- Roof of a quadcopter's electronics bay; a 250 g battery is strapped on it with a 20 mm strap.
- Datum: frame centre, x forward; z = 0 at this plate's underside.
- M3 standoffs below at (76, ±10.5), (±29, ±14.5) and (-72, ±10.5).
- A camera cage, 32.08 mm wide, rises through it. A shoulder on each side must catch under the plate from x = 39 to 42.2.
- The flight camera pivots at x = 53, z = -2.65. Its rear corners swing on an 11.8 mm radius, and its 14 mm lens looks forward past the nose.
- An antenna mount's tongue, 13.4 mm wide, enters from the tail as far as x = -60.3.
- A rear board may hang at x = -50, with M3 holes at 30.5 mm.
- Propeller circles of 76.2 mm radius about (±93.7, ±93.7).
- Low cost; raced outdoors, with 12 N of thrust from each of four motors; 300 a year.

The lens decides the front. A closed nose would cross its picture, so the camera's opening runs out forward between two prongs, each ending in a lug round its standoff.

The opening is 32.5 mm wide for the 32.08 mm cage, and its rear edge at x = 42.2 covers the shoulders. At the plate's underside the camera's corners reach back to x = 41.5. The middle 24 mm of that edge therefore steps back to x = 40.5. These edges stay square, with relieved corners, because the cheeks seat there.

Battery weight is only 2.5 N at rest, but the four motors push 48 N, and the battery can press on the plate with anything up to that. Taken midway between the standoffs at x = ±29, 48 N bends the weakest section, 12 mm of plate at x = 6.5, with 24 x 22.5 = 540 N mm. On 12 x 2²/6 = 8 mm³ that is 68 MPa. Carbon-epoxy laminate of 600 MPa bears it almost nine times over, which leaves a reserve for crashes. Phenolic laminate has roughly a fifth of that strength and stiffness, too little for a frame that flies. The plate is therefore 2 mm carbon-epoxy, and routing cuts every opening from one blank. Two 22 x 2 mm slots take the strap, with 2.2 mm of plate outside them. Four lattice windows and rows of 5 mm holes lighten the rest. The tail has a 14 mm notch for the tongue. Two small slots ahead of it hold a cable tie.

CAD program (CadQuery, mm):

```python
"""Top deck."""

import math
import cadquery as cq

PLATE_T = 2
PLATE_CHAMFER = 0.4
M3_CLEAR = 3.2
RELIEF_R = 0.85
RELIEF_IN = 0.68
NOSE_POST, MID_POST, TAIL_POST = (76, 10.5), (29, 14.5), (-72, 10.5)
BOARD_PITCH = 30.5
REAR_BOARD_X = -50
NOTCH_HALF, NOTCH_X = 7, -60
NOSE = [(72, 0, 7), (82, 11.5, 3.8), (69, 18.4, 6), (62, 20.5, 20)]
FORK = [(58, 12, 2), (65.5, 12, 3), (76.8, 5.5, 3.5)]  # the top deck's nose is open, and the lens looks out between its prongs
TAIL = [(-81.4, NOTCH_HALF, 3.5), (NOTCH_X, NOTCH_HALF, 6.5)]
TOP_SIDE = [(29, 20.5, 5), (24, 17.5, 5), (18, 17.5, 5), (13, 20.5, 5), (-13, 20.5, 5), (-18, 17.5, 5), (-23, 17.5, 5), (-27, 19, 5), (-67.5, 19, 3)]
VENT_D, VENT_PITCH = 5, 8
VENT_ROW = VENT_PITCH * math.sin(math.radians(60))
REAR_VENTS = [(-6, 0), (-5, 0), (-4, 0), (-3, 0), (-2, 0), (-5.5, 1), (-4.5, 1), (-3.5, 1), (-2.5, 1)]  # pitches, rows
TOP_VENTS = [(2, 0), (3, 0), (4, 0), (2.5, 1), (3.5, 1)]
STRAP_W, BATTERY_SLOT, BATTERY_SLOT_Y = 2, 22, 17.3  # takes a standard 20 mm battery strap
REAR_SLOT = 17
TOP_SLOT_Y = 16
TIE_SLOT, TIE_SLOT_AT = (4, 1.7), (-56, 2.5)
LATTICE = [(3, 1.5, 1.5), (10.5, 1.5, 1.5), (16, 14, 1.5), (6.5, 14, 2), (3, 7, 4)]
WINDOW_FRONT = 64.5
CAMERA_ROOM = (40.5, 12)  # rear corner of the top deck's opening, for the camera's back at full tilt
CAMERA_W = 28  # standard 28 mm mount on two M2 side screws: a 19 mm FPV camera in its adaptor, tilting 15 to 45 degrees
CHEEK_Y = (CAMERA_W + PLATE_T) / 2
CHEEK_ROOM = 0.25  # outside each cheek, for the cage's spread and a thick sheet; the lower deck locates the cage sideways
CHEEK_BACK = 39
SHOULDER = 3.2
TOP_WINDOW_REAR = CHEEK_BACK + SHOULDER


def both_sides(points):
    return [(x, side * y) for x, y in points for side in ((1, -1) if y else (1,))]


def four_ways(points):
    return both_sides([(way * x, y) for x, y in points for way in (1, -1)])


def mirrored(half):
    """A whole outline from its left half."""
    return half + [(x, -y, r) for x, y, r in reversed(half) if y]


def profile(corners):
    """A closed outline through corners (x, y, radius)."""
    points = [(x, y) for x, y, _ in corners]
    sketch = cq.Sketch().polygon(points + points[:1])
    for x, y, radius in corners:
        if radius:
            corner = cq.selectors.NearestToPointSelector((x, y, 0))
            sketch = sketch.reset().vertices(corner).fillet(radius)
    return sketch.reset()


def reliefs(corners, radius=RELIEF_R):
    """Centres of dog-bones at inside corners (x, y, way in x, way in y); the ways point into the opening."""
    return [(x + dx * RELIEF_IN * radius, y + dy * RELIEF_IN * radius) for x, y, dx, dy in corners]


def vents(field):
    return both_sides([(i * VENT_PITCH, row * VENT_ROW) for i, row in REAR_VENTS + field])


END_POSTS = both_sides([NOSE_POST, TAIL_POST])
MID_POSTS = four_ways([MID_POST])
BOARD_CORNER = (BOARD_PITCH / 2, BOARD_PITCH / 2)
MAIN_BOARD = four_ways([BOARD_CORNER])
REAR_BOARD = [(x + REAR_BOARD_X, y) for x, y in MAIN_BOARD]
WINDOW_HALF = CHEEK_Y + PLATE_T / 2 + CHEEK_ROOM


def top_deck_outline():
    return profile(mirrored(FORK + NOSE[1:] + TOP_SIDE + TAIL))


window = profile(mirrored([(WINDOW_FRONT, WINDOW_HALF, RELIEF_R), (TOP_WINDOW_REAR, WINDOW_HALF, 0),
                           (TOP_WINDOW_REAR, CAMERA_ROOM[1], 0.5), (*CAMERA_ROOM, 1)]))
lattice = (
    cq.Workplane("XY")
    .placeSketch(profile(LATTICE))
    .extrude(PLATE_T)
    .mirror("YZ", union=True)
    .mirror("XZ", union=True)
)

deck = (
    cq.Workplane("XY")
    .placeSketch(top_deck_outline())
    .extrude(PLATE_T)
    .faces("|Z")
    .edges()
    .chamfer(PLATE_CHAMFER)
)
deck = (
    deck.cut(cq.Workplane("XY").placeSketch(window).extrude(PLATE_T))
    .pushPoints(reliefs([(TOP_WINDOW_REAR, side * WINDOW_HALF, 1, -side) for side in (1, -1)]))
    .circle(RELIEF_R)
    .cutBlind(PLATE_T)
    .cut(lattice)
    .pushPoints(both_sides([(0, BATTERY_SLOT_Y)]))
    .slot2D(BATTERY_SLOT, STRAP_W)
    .cutBlind(PLATE_T)
    .pushPoints(both_sides([(REAR_BOARD_X, TOP_SLOT_Y)]))
    .slot2D(REAR_SLOT, STRAP_W)
    .cutBlind(PLATE_T)
    .pushPoints(both_sides([TIE_SLOT_AT]))
    .slot2D(*TIE_SLOT)
    .cutBlind(PLATE_T)
    .pushPoints(vents(TOP_VENTS))
    .circle(VENT_D / 2)
    .cutBlind(PLATE_T)
    .pushPoints(END_POSTS + MID_POSTS + REAR_BOARD)
    .circle(M3_CLEAR / 2)
    .cutBlind(PLATE_T)
)

result = deck
```
